- Closes the front of a pipe welder's gear housing; 120 a year. Datum: pipe axis (x, y up) and the housing's joint face, z forward.
- Housing: horseshoe, top edge y 201 and 158 wide, sides sloping 19° into radius 140, legs ending at y -45. M5 threads (±77, 183), (±103, 109), (±126, 25), (±122, -33); 5 mm dowels (±128, -5).
- A ring hub of radius 99 turns inside. The rotor plate passes at z 8, its steel flag at z 7.5.
- Drive gear's bearing, 16 x 5, at (0, 168).
- 8 mm gear pins stand 2.5 proud at (±83.1, 90.7), (±70.7, 126.1), (±34, 152.2).
- Bronze thrust liner, radii 99.5 to 106, 2.8 thick, running face at z -1; M2.5 screws on radius 103.3, 11, 55 and 99° each side of the top.
- Sensor, 8 wide, looks forward: to z 6.2 at y 116 to 132, to z 3.9 at y 132 to 140; lead at y 145.
- Tilting load 22 N m; spatter.

The rotor leaves 8 mm, and its flag 7.5, so the cover is 7 mm thick. It is milled from 6061 plate: dowel holes, bearing seat and liner rebate are cut from the inside in one set-up, because they place the gear and the ring relative to the housing.

The 99.5 mm bore clears the hub by 0.5 mm, which keeps the dust gap narrow. The bearing seat is 5.3 mm deep and leaves a 1.7 mm skin, so the bearing is shut off from the spatter. The gear pins get blind pockets 3.5 mm deep for the same reason.

The liner lies 1.8 mm deep in a rebate. That lets it be 2.8 mm thick, enough for M2.5 threads, while only 1 mm stands into the gear room. M5 heads sink flush in 5 mm counterbores over 2 mm of metal. A window lets the sensor see the flag, and a 5 mm deep pocket behind it houses its screw and lead.

CAD program (CadQuery, mm):

```python
"""Housing cover, drawn about the pipe's axis with the housing's joint face at z -16: add 16 for the brief's z."""

import math
import cadquery as cq


def polar(radius, angle):
    return radius * math.cos(math.radians(angle)), radius * math.sin(math.radians(angle))


def both_sides(*points):
    return [(side * x, y) for x, y in points for side in (1, -1)]


CLEARANCE = {2.5: 2.9, 3: 3.4, 4: 4.5, 5: 5.5, 6: 6.6}
COUNTERBORE = {2.5: 5, 3: 6.5, 4: 8, 5: 9.5, 6: 11}
LEAD_IN = 0.4
SNUG = -0.01
SLIP = 0.03
HOUSING_R, HOUSING_TOP, HOUSING_SLOPE, LEG_END = 140, 201, 19, -45
COVER_FACE = -9
SPLIT = -16
COVER_BORE_R, COVER_CHAMFER = 99.5, 1
COVER_SCREWS = both_sides((77, 183), (103, 109), (126, 25), (122, -33))
COVER_DOWELS = both_sides((128, -5))
MODULE = 1.5
RING_TEETH, PINION_TEETH, IDLER_TEETH, DRIVE_TEETH = 144, 20, 30, 20
MOTOR_Y = 168
PINION_ANGLE = 42.5  # each side of the top: together wider than the ring's gap
IDLER_ANGLE = 25  # below the drive gear; it brings both pinions into time with the ring
LINER_R = 106
LINER_SUNK = 1.8
GUIDE_STEP = 22
FRONT_LINER_SCREWS = both_sides(*[polar(103.3, 90 - GUIDE_STEP * k) for k in (0.5, 2.5, 4.5)])
LINER_SCREW_SEAT = COVER_FACE - 2.7
SENSOR_HOLE = 20
ORBIT_SENSOR = (8, 7.4)
HOME_SENSOR_Y = 116
SENSOR_ISLAND = ((-8, 8), (113, 149))
SENSOR_ROOM = 5


def pitch_radius(teeth):
    return MODULE * teeth / 2


def between(a, reach_a, b, reach_b):
    """The centre of a gear that meshes with the two at a and b, on the side away from the ring."""
    span = math.dist(a, b)
    turn = math.degrees(math.atan2(b[1] - a[1], b[0] - a[0]) + math.acos((reach_a**2 + span**2 - reach_b**2) / (2 * reach_a * span)))
    x, y = polar(reach_a, turn)
    return a[0] + x, a[1] + y


DRIVE = (0, MOTOR_Y)
PINION = polar(pitch_radius(RING_TEETH + PINION_TEETH), 90 - PINION_ANGLE)
INNER_IDLER = tuple(a + b for a, b in zip(DRIVE, polar(pitch_radius(DRIVE_TEETH + IDLER_TEETH), -IDLER_ANGLE)))
OUTER_IDLER = between(INNER_IDLER, pitch_radius(2 * IDLER_TEETH), PINION, pitch_radius(IDLER_TEETH + PINION_TEETH))
PINIONS, IDLERS = both_sides(PINION), both_sides(OUTER_IDLER, INNER_IDLER)


def drilled(points, d, depth):
    return cq.Workplane("XY", origin=(0, 0, SPLIT)).pushPoints(points).circle(d / 2).extrude(depth)


def reamed(point, d, depth):
    """A seat with a lead-in."""
    return (
        cq.Workplane("XZ", origin=(point[0], point[1], SPLIT))
        .polyline([(0, 0), (d / 2 + LEAD_IN, 0), (d / 2, LEAD_IN), (d / 2, depth), (0, depth)])
        .close()
        .revolve(360, (0, 0), (0, 1))
    )


def counterbored(body, points, d, sunk):
    face = cq.Workplane("XY", origin=(0, 0, COVER_FACE))
    return body.copyWorkplane(face).pushPoints(points).cboreHole(CLEARANCE[d], COUNTERBORE[d], sunk)


def panel(xs, ys, radius, depth):
    return (
        cq.Workplane("XY", origin=((xs[0] + xs[1]) / 2, (ys[0] + ys[1]) / 2, SPLIT))
        .rect(xs[1] - xs[0], ys[1] - ys[0])
        .extrude(depth)
        .edges("|Z")
        .fillet(radius)
    )


shoulder = polar(HOUSING_R, HOUSING_SLOPE)
top = shoulder[0] - (HOUSING_TOP - shoulder[1]) * math.tan(math.radians(HOUSING_SLOPE))
leg_outside = math.sqrt(HOUSING_R**2 - LEG_END**2)
leg_inside = math.sqrt(COVER_BORE_R**2 - LEG_END**2)

cover = (
    cq.Workplane("XY", origin=(0, 0, SPLIT))
    .moveTo(*shoulder)
    .lineTo(top, HOUSING_TOP)
    .lineTo(-top, HOUSING_TOP)
    .lineTo(-shoulder[0], shoulder[1])
    .threePointArc((-HOUSING_R, 0), (-leg_outside, LEG_END))
    .lineTo(-leg_inside, LEG_END)
    .threePointArc((0, COVER_BORE_R), (leg_inside, LEG_END))
    .lineTo(leg_outside, LEG_END)
    .threePointArc((HOUSING_R, 0), shoulder)
    .close()
    .extrude(COVER_FACE - SPLIT)
    .edges("|Z and >Y")
    .fillet(6)
    .edges("|Z and <Y")
    .fillet(4)
)

across = (-ORBIT_SENSOR[0] / 2 - 1, ORBIT_SENSOR[0] / 2 + 1)  # the home sensor's window, and room for its screw and lead
cover = cover.cut(panel(across, (HOME_SENSOR_Y - 1, HOME_SENSOR_Y + SENSOR_HOLE - 3), 2.5, COVER_FACE - SPLIT))
cover = cover.faces(">Z").edges().chamfer(COVER_CHAMFER)
cover = counterbored(cover, COVER_SCREWS, 5, 5)
for dowel in COVER_DOWELS:
    cover = cover.cut(reamed(dowel, 5 + SLIP, 10))
cover = cover.cut(reamed(DRIVE, 16 + SNUG, 5.3))  # bearing 688
cover = cover.cut(drilled(PINIONS + IDLERS, 8.3, 3.5))  # room for the gears' pins
cover = cover.cut(drilled([(0, 0)], 2 * LINER_R + 0.8, LINER_SUNK))
cover = counterbored(cover, FRONT_LINER_SCREWS, 2.5, COVER_FACE - LINER_SCREW_SEAT)
cover = cover.cut(panel(across, (HOME_SENSOR_Y - 1, SENSOR_ISLAND[1][1]), 2.5, SENSOR_ROOM))

result = cover
```
